Design the changeable tip of a press spindle. It picks a lying pin by vacuum, later holds the same pin upright, and presses it home. Pins are round, 1 x 20, and weigh about 0.14 g.

Datum: the tip, z up.
- Chuck: lower face at z 22, 9 across where it is flat, with a 6 mm socket 12 deep. At the socket's end a ring magnet, bore 2.5, holds the nozzle and passes 0.8 bar of suction. It must not take the press force.
- Changing rack: a plate 2.5 thick at about z 17.5, with keyholes 11 wide that narrow to 6.4, takes the nozzle in sideways and holds it while the chuck lifts off.
- The next spindle is 17.5 away.

A standing pin should sit 4 deep. Force 200 N on every pin, 320 N at worst. We need 250 a year, spares included.

The pin's end decides the material. It bears on a shoulder between 0.6 and 1.0 mm, only 0.5 mm², so 320 N makes about 640 MPa. I turn the nozzle from 420 stainless and harden it to 52 HRC.

The tip has a 1.05 socket, 4 deep. Across it runs a 90-degree vee, 0.8 deep, which lines up a lying pin but doesn't seal on it: its root stays open at both ends. Above the shoulder a 0.6 hole opens after 2 mm into a 2.4 bore. At 0.8 bar the small hole alone holds a standing pin with 23 mN, and the pin weighs 1.4 mN.

The vee is 1.6 wide at the tip, so it would cut away the whole of a 1.45 chamfer there. Its flanks lead a standing pin in from two sides, but along the vee the pin would meet a sharp edge with only 0.025 to spare each way. So the socket's lead-in lies 0.1 past the vee's root, where the vee leaves it whole: the mouth is 1.25 wide to a depth of 0.9, then goes at 45 degrees down to 1.05. That takes a pin 0.12 off centre. About 0.27 mm² then leaks past a lying pin, against 0.28 in the small hole, which leaves some 0.2 bar on 0.8 mm² of the pin, or 16 mN.

Outside, the tip is 2.8 thick and widens by a cone to 6. Two collars of 10 leave a groove 3 wide for the rack's plate. The upper collar meets the chuck and takes the force. The shank, ground to 5.98, ends 0.1 short of the magnet.

The part in CadQuery (millimetres):

```python
"""Nozzle."""

import cadquery as cq

CHUCK_D = 10
CHUCK_Z = 22
SHANK_D = 6
SHANK_L = 12
SLIP = 0.02
PIN_GRIP = 4
PIN_SOCKET = 1.05
SUCTION_D = 0.6
NOZZLE_VEE = 0.8


def turned(profile):
    """Revolves a closed profile of (diameter, z) about z."""
    return (
        cq.Workplane("XZ")
        .polyline([(d / 2, z) for d, z in profile])
        .close()
        .revolve(360, (0, 0, 0), (0, 1, 0))
    )


NOZZLE_GROOVE, NOZZLE_THROAT, NOZZLE_MOUTH, NOZZLE_LEAD_Z = (16, 19), 6, 1.25, 0.9  # the lead-in begins past the vee's root
NOZZLE_TOP = CHUCK_Z + SHANK_L - 0.1  # short of the magnet: the flange takes the press force

(low, high), top, shank = NOZZLE_GROOVE, NOZZLE_TOP, SHANK_D - SLIP
nozzle = turned([
    (NOZZLE_MOUTH, 0), (2.4, 0), (2.8, 0.2), (2.8, 5), (6, 12), (6, low - 2),
    (CHUCK_D, low - 2), (CHUCK_D, low), (6, low), (6, high), (CHUCK_D, high), (CHUCK_D, CHUCK_Z),
    (shank, CHUCK_Z), (shank, top - 0.5), (shank - 1, top), (2.4, top), (2.4, NOZZLE_THROAT), (SUCTION_D, NOZZLE_THROAT),
    (SUCTION_D, PIN_GRIP), (PIN_SOCKET, PIN_GRIP),
    (PIN_SOCKET, NOZZLE_LEAD_Z + (NOZZLE_MOUTH - PIN_SOCKET) / 2), (NOZZLE_MOUTH, NOZZLE_LEAD_Z),
])  # a pin stands in the tip, against the shoulder
vee = (
    cq.Workplane("YZ", origin=(-CHUCK_D / 2, 0, 0))
    .polyline([(-NOZZLE_VEE, 0), (NOZZLE_VEE, 0), (0, NOZZLE_VEE)])
    .close()
    .extrude(CHUCK_D)
)  # or lies in the vee, which lines it up

result = nozzle.cut(vee)
```
